Cooling water enters our diffusion pump through this pipe, which first cools the sloping wall under the inlet. Heights are below the inlet face, radii from the pump's axis. Angles run counter-clockwise from a leak groove in the flange, seen from above.

The wall's outside widens from 160 mm across at 42 mm to 247 mm at 95 mm, then runs straight down. The pipe must touch it for heat.

A compression coupling for 9.5 mm tube grips the inlet end over 15 mm. That end lies at radius 208, 9 degrees, height 72, and points outward at 20 degrees. The other end enters a sleeve, 9.8 mm bore, 12.7 mm outside, 12 mm long, centred at radius 130, 103 degrees, height 97.

Nuts behind the flange need the space down to 47 mm. The pipe slips on from above, before the flange. It carries 120 l/h at 6 bar. Quantity: 300 a year.

The pipe has to follow a widening wall and still slip on from above. Its turns grow downward with the wall, so it passes over the neck. It is bent and rolled from one length of 304L tube, which stands up to water without a coat and can be brazed along the wall.

The tube is 9.5 × 1.2 mm. At 6 bar its wall carries 0.6 × 7.1/(2 × 1.2) = 1.8 MPa. The 7.1 mm bore passes 120 l/h at 33,300/40 = 830 mm/s.

It makes 1.6 turns and drops 25 mm a turn. The first turn starts 57 mm below the inlet face. The inlet leg peaks just before it, and its top stays 4.8 mm under the nuts' space. The inlet leg swings in through bends of 40 mm radius, over four tube diameters.

At the lower end the pipe lifts 1.7 mm off its lane and runs straight for 8 mm. Without that lift, the thicker sleeve would foul the wall.

CAD program (build123d, mm):

```python
"""Upper coil."""

from itertools import pairwise
from math import cos, radians, sin, sqrt
from build123d import *

WALL = 1.52
TUBE_WALL = 1.5
PLAY = 0.1
NECK_R, BELT_R, BOILER_D, KNUCKLE, CONE_BLEND = 78.5, 122, 158.75, 8, 50
BOILER_R = BOILER_D / 2 - TUBE_WALL
NECK_TOP, NECK_END, BELT_TOP, SEAM, BELT_END, CONE_END, BOILER_TOP, FLOOR = -10, -45, -92, -98, -160, -330, -338, -519
SHOULDER = [(NECK_R, NECK_TOP), (NECK_R, NECK_END), (BELT_R, BELT_TOP), (BELT_R, SEAM)]
CONE = [(BELT_R, SEAM), (BELT_R, BELT_END), (BOILER_R, CONE_END), (BOILER_R, BOILER_TOP)]
PIPE_D, PIPE_WALL, PIPE_BEND = 9.525, 1.2, 24
BRAZE = 0.08
COIL_PITCH, COIL_Z, COIL_AT, COIL_START, JOINT_AT = 25, -73, 90, 315, -257
SLEEVE_D = 12.7
STRAIGHT = 8
INLET_END, INLET_AT, INLET_L, INLET_BEND = Vector(205, 33, -72), 20, 50, 40


def polar(r, angle, z=0):
    return Vector(r * cos(radians(angle)), r * sin(radians(angle)), z)


BODY = Wire(FilletPolyline(SHOULDER[:3] + CONE[1:3] + [(BOILER_R, FLOOR)], radius=[KNUCKLE, KNUCKLE, CONE_BLEND, CONE_BLEND]).edges())
LANE = BODY.offset_2d(WALL + PIPE_D / 2 + BRAZE, side=Side.LEFT, closed=False)


def on_body(angle):
    """Place and heading of the coil where it lies on the wall; it winds down as the angle falls."""
    def place(a):
        z = COIL_Z + COIL_PITCH * (a - COIL_AT) / 360
        return polar(LANE.intersect(Axis((0, z, 0), (1, 0, 0)))[0].X, a, z)
    return place(angle), (place(angle - 1) - place(angle + 1)).normalized()


def along_body(start, end, step):
    count = round((start - end) / step)
    return [on_body(start + (end - start) * k / count) for k in range(count + 1)]


def arcs(nodes):
    """Two tangent arcs from each (place, heading) to the next."""
    edges = []
    for (p, t), (q, u) in pairwise(nodes):
        chord, spread = q - p, 2 * (1 - t.dot(u))
        reach = (sqrt(chord.dot(t + u) ** 2 + spread * chord.dot(chord)) - chord.dot(t + u)) / spread
        middle = (p + q + (t - u) * reach) / 2
        edges += [Edge.make_tangent_arc(p, t, middle), Edge.make_tangent_arc(middle, q - u * reach - middle, q)]
    return edges


def bent(*corners, radius=PIPE_BEND):
    return Wire(FilletPolyline(corners, radius=radius).edges()).order_edges()


def sleeved(angle, side=0):
    """Where the coil lifts off the wall to pass through a sleeve: its middle, or the straight's end on that side."""
    place, heading = on_body(angle)
    return place + polar((SLEEVE_D - PIPE_D) / 2 + PLAY, angle) + heading * side * STRAIGHT, heading


def into_sleeve(angle, side):
    (place, heading), ends = sleeved(angle), sorted((side * PLAY, side * STRAIGHT))
    return Edge.make_line(*[place + heading * end for end in ends])


def upper_coil_path():
    nodes = along_body(COIL_START, JOINT_AT + 45, 45)
    first, heading = nodes[0]
    tail = bent(INLET_END, INLET_END - polar(INLET_L, INLET_AT), first - heading * 2.5 * PIPE_D, first, radius=INLET_BEND)
    return [*tail, *arcs([*nodes, sleeved(JOINT_AT, -1)]), into_sleeve(JOINT_AT, -1)]


path = upper_coil_path()

path = list(path)
for k in reversed(range(len(path) - 1)):
    a, b = path[k:k + 2]
    if (a % 1).dot(b % 0) < 0.9999:  # a kinked join would be eased by a short spline; this pipe has none
        a, b = a.trim(0, 1 - 3 / a.length), b.trim(3 / b.length, 1)
        path[k:k + 2] = a, Edge.make_spline([a @ 1, b @ 0], [a % 1, b % 0]), b
with BuildPart() as part:
    with BuildSketch(Plane(path[0] @ 0, z_dir=path[0] % 0)):
        Circle(PIPE_D / 2)
        Circle(PIPE_D / 2 - PIPE_WALL, mode=Mode.SUBTRACT)
    sweep(path=Wire(path))

result = part.part
```
